A sealed cartridge launcher hangs under a drone, between two upright plates. Two of these parts hold it, each as the upper half of a split clamp. The datum is the barrel's axis.

1. The barrel is smooth, 64 mm across, and may not be drilled or marked deeply.
2. The plates' inner faces are 96 mm apart. Each has a hole for an M5 x 10 thumb screw, 19 mm above the axis; the plate is 3 mm thick.
3. The lower half is drawn up by two M5 x 16 screws, 42.5 mm to each side, whose heads bear 7.5 mm below the axis.
4. The launcher weighs 4 kg. At 3 g that is up to 90 N on the rear clamp, which is nearer its centre of mass. The recoil isn't known yet.
5. Outdoors.
6. 400 a year.

The part bridges the 96 mm between the plates and has half a bore underneath, so it is milled from its side out of a 20 mm thick piece of 6061-T6.

The bore is 64 mm like the barrel, and the lower face stops 0.5 mm above the axis. With the same gap on the other half, the screws close on the barrel before the halves meet, and a full half-circle spreads the grip without marking it.

Two threads go up from the lower face and two come in from the sides, all M5 and 11 mm deep. With their drill points the upright holes end near 14 mm, and the side holes begin at 16.5, so they miss each other.

Over the barrel 7 mm of metal remains, and the upper corners are cut away to save mass. The hold against recoil has to be tested.

The part in CadQuery (millimetres):

```python
"""Launcher saddle."""

import cadquery as cq

PITCH = {2.5: 0.45, 3: 0.5, 4: 0.7, 5: 0.8, 6: 1.0}
LAUNCHER_D = 64
SADDLE_W = 96
SADDLE_T = 20
SADDLE_SCREW_X = 42.5
SADDLE_KNOB_UP = 19
SADDLE_GAP, SADDLE_THREAD = 0.5, 11  # each half stays short of the bore's middle, so that the strap clamps


def tapped(m, depth):
    """A blind thread, with its tapping hole two pitches deeper."""
    d = m - PITCH[m]
    deep = depth + 2 * PITCH[m]
    return (
        cq.Workplane("XY")
        .polyline([(0, 0), (m / 2, 0), (m / 2, depth), (d / 2, depth), (d / 2, deep), (0, deep + 0.3 * d)])
        .close()
        .revolve(360, (0, 0, 0), (0, 1, 0))
    )


def make_launcher_saddle():
    """x across, y up, z along the launcher."""
    saddle = (
        cq.Workplane("XY")
        .polyline([(-SADDLE_W / 2, SADDLE_GAP), (SADDLE_W / 2, SADDLE_GAP), (SADDLE_W / 2, 26), (16, 39), (-16, 39), (-SADDLE_W / 2, 26)])
        .close()
        .extrude(SADDLE_T / 2, both=True)
        .cut(cq.Workplane("XY").circle(LAUNCHER_D / 2).extrude(SADDLE_T, both=True))
    )
    thread = tapped(5, SADDLE_THREAD)
    for side in (1, -1):
        saddle = saddle.cut(thread.translate((side * SADDLE_SCREW_X, SADDLE_GAP, 0)))
        saddle = saddle.cut(
            thread.rotate((0, 0, 0), (0, 0, 1), side * 90).translate((side * SADDLE_W / 2, SADDLE_KNOB_UP, 0))
        )
    return saddle


result = make_launcher_saddle()
```
